This part turns a reducer's slow rotation into the pull that lifts a pallet. It mounts on the reducer's output flange, whose face is the datum: 100 mm across, with a 50 H7 recess 6 mm deep, six M8 threads on an 80 mm circle, and a hole for an 8 mm dowel on the same circle.

A connecting rod's spherical bearing, 25 mm bore and 20 wide, runs 32 mm off the axis. Its near face lies 22 mm from the datum, and it must be held endwise.

In normal lifting the rod pulls 11 kN and the torque is 350 N m. When the lift runs onto its stop, the pull briefly reaches 26 kN. The crank turns back and forth through 138 degrees. One goes into each of 500 machines a year.

The pin sits so close to two of the flange's screws that a separate, pressed pin would leave hardly any wall beside their heads. I make disc and pin in one piece from quenched and tempered 42CrMo4: turned, with the pin milled out of the solid.

The disc is 100 mm across and 20 thick. A 49.94 mm spigot centres it, loose enough to go in together with the dowel. The six screw heads are sunk 9 mm, so they stay below the rod.

The pin is 24.98 mm and 21.9 long: 2 mm for a support washer and just under the bearing's 20, so that an end washer on an M8 screw clamps the bearing. At the pin's root the brief overload gives 26,000 x 12/1,530 = 204 MPa. The tapped hole ends short of that section, which stays solid.

The model, in build123d:

```python
"""Crank."""

import math
from collections import namedtuple
from build123d import *

PLATE = 20
PIN = 25
LEAD_IN = 0.5
BUSH_FLANGE = 1.5
SIDE_PLAY = 0.5
STEP = PLATE + BUSH_FLANGE + SIDE_PLAY
PIN_RUN = PIN - 0.02
Reducer = namedtuple("Reducer", "back body flange circle pilot nose output holes screw angles recess")
LIFT_REDUCER = Reducer(146, 120, 156, 138, 118, 30, 100, 80, 8, range(30, 360, 60), 50)  # output to ISO 9409-1-80-6-M8
DRIVE_X = 200
THROW = 32
CRANK_DISC = 20
BRACKET_X = 126
DOWEL = 8
PITCH = {3: 0.5, 4: 0.7, 5: 0.8, 6: 1, 8: 1.25, 10: 1.5}
CORE = {3: 2.5, 4: 3.3, 5: 4.2, 6: 5, 8: 6.8, 10: 8.5}
FREE = {3: 3.4, 4: 4.5, 5: 5.5, 6: 6.6, 8: 9, 10: 11}
DRILL_POINT = 140


def sin(angle):
    return math.sin(math.radians(angle))


def cos(angle):
    return math.cos(math.radians(angle))


def tan(angle):
    return math.tan(math.radians(angle))


def polar(radius, angle, about=(0, 0)):
    return about[0] + radius * cos(angle), about[1] + radius * sin(angle)


def circle_of(diameter, angles, about=(0, 0)):
    return [polar(diameter / 2, a, about) for a in angles]


def flange_dowel(unit):
    """The dowel of an ISO 9409-1 flange lies on its bolt circle, and is as thick as its screws."""
    return -unit.holes / 2, 0


ROD_X = DRIVE_X - STEP
CRANK_X = BRACKET_X + LIFT_REDUCER.nose
CRANK_SHOULDER = ROD_X - CRANK_X


def turned(points):
    """A solid of revolution about Z through (radius, z) points."""
    with BuildPart() as part:
        with BuildSketch(Plane.XZ):
            Polygon(*points, align=None)
        revolve(axis=Axis.Z)
    return part.part


def drilled_depth(size, depth):
    """To the point of the tap drill, under a thread of this depth."""
    return depth + 2 * PITCH[size] + CORE[size] / 2 / tan(DRILL_POINT / 2)


def tapped_hole(size, depth):
    """A blind tapped hole at each current location."""
    core = CORE[size] / 2
    add(turned([(0, 0), (size / 2, 0), (size / 2, -depth), (core, -depth), (core, -depth - 2 * PITCH[size]), (0, -drilled_depth(size, depth))]), mode=Mode.SUBTRACT)


def rod(diameter, z0, z1, mode=Mode.ADD):
    """A cylinder along Z at each current location."""
    with Locations((0, 0, (z0 + z1) / 2)):
        Cylinder(diameter / 2, abs(z1 - z0), mode=mode)


CRANK_SCREWS = circle_of(LIFT_REDUCER.holes, LIFT_REDUCER.angles)
CRANK_TOP, CRANK_SINK, CRANK_SPIGOT = CRANK_SHOULDER + PLATE - 0.1, 9, (LIFT_REDUCER.recess - 0.06, 5)  # the spigot is e7, so that it goes in together with the dowel

with BuildPart() as part:
    r, tip = CRANK_SPIGOT[0] / 2, -CRANK_SPIGOT[1]
    add(turned([(0, tip), (r - LEAD_IN, tip), (r, tip + LEAD_IN), (r, 0), (LIFT_REDUCER.output / 2, 0), (LIFT_REDUCER.output / 2, CRANK_DISC), (0, CRANK_DISC)]))
    with Locations((THROW, 0)):
        r = PIN_RUN / 2
        add(turned([(0, CRANK_DISC), (r, CRANK_DISC), (r, CRANK_TOP - LEAD_IN), (r - LEAD_IN, CRANK_TOP), (0, CRANK_TOP)]))
    with Locations(flange_dowel(LIFT_REDUCER)):
        rod(DOWEL, 0, CRANK_DISC, Mode.SUBTRACT)
    with Locations((THROW, 0, CRANK_TOP)):
        tapped_hole(8, 17)
    with Locations(CRANK_SCREWS):
        rod(FREE[8], 0, CRANK_DISC, Mode.SUBTRACT)
        rod(14, CRANK_DISC - CRANK_SINK, CRANK_DISC, Mode.SUBTRACT)

result = part.part
```
